Rain must not reach a twin household socket on a generator's panel while nothing is plugged in.

Sizes from the socket's centre:
- The socket's face is 33 × 67 mm with 3 mm corners and stands 5 mm out of the panel.
- Screw heads, 5.7 mm across and 3.2 mm high, sit 41.65 mm above and below.
- The part hangs from a 3.4 mm hole in the panel, 49 mm above; the sheet is 1.9 mm thick.
- It opens at least 90 degrees with one gloved hand and cannot be lost.
- The next cover begins 27 mm to one side, and a breaker's nut 51.5 mm above.
- Splashes from all sides, sun, -15 to 40 °C.

Needed: 40,000 a year.

Cover, hinge and fastening can be one piece if the material is soft, so I mould it in TPE in a straight-pull mould.

The seal is a ring that grips the socket's face. Its opening is 32 × 66 mm, 1 mm less than the face each way, so it stretches on and holds by itself. An outer rim, 50 × 90 mm, keeps direct spray off and stays inside the 27 mm at the side. The space between ring and rim is cored out, which keeps the walls near 2 mm and lets the ring stretch. Pockets 7 mm across clear the screw heads. They just break through the rim, so the ring alone must keep water out.

At the top a strap 0.8 mm thick is the hinge. It ends in a 3.4 mm peg with a barb 4.6 mm across, pushed through the panel. At the bottom a tab 16 mm wide with two ridges gives a glove something to pull.

The part in FreeCAD (millimetres):

```python
"""Duplex cover."""

from math import atan2, degrees, radians, sqrt, tan

import FreeCAD as App
import Part
from FreeCAD import Vector

PANEL_T = 1.9
OUTLET_FACE = (33, 67, 3)  # duplex 5-20R
OUTLET_SPAN = 83.3
FLAP = (50, 90, 7)
FLAP_H, FLAP_HINGE, FLAP_PEG, PEG_D = 12, 3.8, 4, 3.4


def oblong(w, h, r):
    """A rectangle with round corners, as the corners' centres and radius."""
    x, y = w / 2 - r, h / 2 - r
    return [(x, -y), (x, y), (-x, y), (-x, -y)], r


def flap_outline(inset=0):
    """The flap's outline, its corners cut and rounded, drawn in by the inset."""
    x, y = w / 2 - 4, reach - 4
    c = r - (2 - sqrt(2)) * 4
    centres = [
        (x, y - c), (x - c, y), (c - x, y), (-x, y - c),
        (-x, c - y), (c - x, -y), (x - c, -y), (x, c - y),
    ]
    return centres, 4 - inset


def outline_wire(centres, radius, z):
    """Joins arcs about the centres, listed counterclockwise, with straight lines."""
    arcs = []
    for i, (x, y) in enumerate(centres):
        x0, y0 = centres[i - 1]
        x1, y1 = centres[(i + 1) % len(centres)]
        before = degrees(atan2(y - y0, x - x0))
        after = degrees(atan2(y1 - y, x1 - x))
        start = (before - 90) % 360
        turn = (after - before) % 360
        arcs.append(Part.makeCircle(radius, Vector(x, y, z), Vector(0, 0, 1), start, start + turn))
    edges = []
    for i, arc in enumerate(arcs):
        following = arcs[(i + 1) % len(arcs)]
        edges += [arc, Part.makeLine(arc.Vertexes[-1].Point, following.Vertexes[0].Point)]
    return Part.Wire(edges)


def rise(outline, start, end, draft=0, y=0):
    """Raises an outline from one height to another, narrowing by the draft."""
    centres, radius = outline
    end_radius = radius - (end - start) * tan(radians(draft))
    wires = [outline_wire(centres, radius, start), outline_wire(centres, end_radius, end)]
    return Part.makeLoft(wires, True, True).translated(Vector(0, y, 0))


w, h, r = FLAP
face_w, face_h, face_r = OUTLET_FACE
reach = h / 2

# the duplex cover's corners are cut
cover = rise(flap_outline(), 0, FLAP_H, 6)
top = max(cover.Faces, key=lambda face: face.CenterOfMass.z)
cover = cover.makeFillet(2, top.Edges)

cover = cover.fuse(rise(oblong(16, 9, 1), 6, 8.5, y=-reach - 2))
slot = [(-(14 - 1.2) / 2, 0), ((14 - 1.2) / 2, 0)], 1.2 / 2
ribs = [rise(slot, 8.5, 8.5 + 0.8, y=-reach - y) for y in (2.5, 5)]
cover = cover.multiFuse(ribs)

cover = cover.fuse(rise(oblong(16, 4.6, 1), 0, FLAP_HINGE + 0.4, 2, y=reach + FLAP_PEG))
hinge = Part.makeBox(14, 5, 0.8, Vector(-14 / 2, reach - 5 / 2, FLAP_HINGE - 0.4))
cover = cover.fuse(hinge).removeSplitter()

cover = cover.cut(rise(oblong(face_w - 1, face_h - 1, face_r - 0.5), 0, FLAP_H - 2, 0.5))

# cored out between rim and gripping ring
ring = rise(oblong(face_w + 3.2, face_h + 3.2, face_r + 1.6), 0, FLAP_H - 2, -3)
cover = cover.cut(rise(flap_outline(2), 0, FLAP_H - 2, 3).cut(ring))

# room for the heads of the outlet's screws
for s in (-1, 1):
    screw = Part.makeCylinder(7 / 2, FLAP_HINGE - 0.4, Vector(0, s * OUTLET_SPAN / 2, 0))
    cover = cover.cut(screw)

rim = Part.makeCylinder(38 / 2, 0.6, Vector(0, 0, FLAP_H))
rim = rim.cut(Part.makeCylinder(34 / 2, 0.6, Vector(0, 0, FLAP_H)))
cover = cover.fuse(rim)

peg_y = reach + FLAP_PEG
peg = Part.makeCylinder(PEG_D / 2, PANEL_T, Vector(0, peg_y, -PANEL_T))
peg = peg.fuse(Part.makeCone(1, PEG_D / 2 + 0.6, 3, Vector(0, peg_y, -PANEL_T - 3)))

result = cover.fuse(peg).removeSplitter()
Part.show(result)
```
